Four lead-acid batteries stand in a tight row in a vehicle's hull and are pressed together with about 2 kN. Their ABS cases must not rub on each other, nor on the steel wall at the front end. Please design the separator.

The touching faces are 307 mm wide and 211 mm high, and stand on a rubber mat. Guides on the floor are 155 mm either side of the centreline. Each separator may take up to 3 mm of the row's length. The tops must stay clear for terminals and leads.

The vehicle shakes, and the bay can be damp with traces of battery acid. Those between batteries go in by hand from above, with the batteries already in place. One robot has four positions, three between batteries and one at the wall, so make 160 a year.

The pressure is tiny: 2,000 N over 307 x 211 mm is 0.03 MPa. What counts is a smooth, acid-proof face that doesn't wear the case. ABS is the cases' own material, doesn't conduct, and can be laser-cut from sheet without any tool.

I make it 2 mm thick, stiff enough to slide down between two batteries by hand. It is 309 mm wide, so it covers the face with 1 mm over at each side and still has 0.5 mm to each floor guide. At 211 mm high it ends level with the case and leaves the terminals free. The corners have a 3 mm radius, so they don't catch on the way down.

The same sheet serves all four positions. The clamped row holds it, and the one at the wall is glued on first, so it needs no holes.

The part in build123d (millimetres):

```python
"""Battery shim. Keeps a battery from chafing on the next, or on the front bulkhead.

Drawn lying flat: x runs up from the edge that stands on the mat, y across from the hull's centreline, z through the thickness.
"""

import math
from build123d import *

BATTERY_L = 307
BATTERY_H = 211
SHIM = 2


def at_z(z):
    return Plane.XY.offset(z)


def outline(plane, corners):
    """A closed sketch through corners (u, v) or (u, v, radius)."""
    points, runs = [Vector(c[0], c[1]) for c in corners], []
    for k, (p, corner) in enumerate(zip(points, corners)):
        if len(corner) == 2:
            runs.append([p])
            continue
        a, b = (points[k - 1] - p).normalized(), (points[(k + 1) % len(points)] - p).normalized()
        half, r = math.radians(a.get_angle(b)) / 2, corner[2]
        runs.append([p + a * (r / math.tan(half)), p + (a + b).normalized() * (r / math.sin(half) - r), p + b * (r / math.tan(half))])
    with BuildSketch(plane) as sketch:
        with BuildLine():
            for k, run in enumerate(runs):
                if (runs[k - 1][-1] - run[0]).length > 1e-6:
                    Line(runs[k - 1][-1], run[0])
                if len(run) == 3:
                    ThreePointArc(*run)
        make_face()
    return sketch.sketch


def rectangle(u0, u1, v0, v1, r=0):
    return [(u, v, r) if r else (u, v) for u, v in ((u0, v0), (u1, v0), (u1, v1), (u0, v1))]


def block(x0, x1, y0, y1, z0, z1, r=0, mode=Mode.ADD):
    extrude(outline(at_z(z0), rectangle(x0, x1, y0, y1, r)), z1 - z0, mode=mode)


with BuildPart() as shim:
    block(0, BATTERY_H, -BATTERY_L / 2 - 1, BATTERY_L / 2 + 1, 0, SHIM, 3)

result = shim.part
```
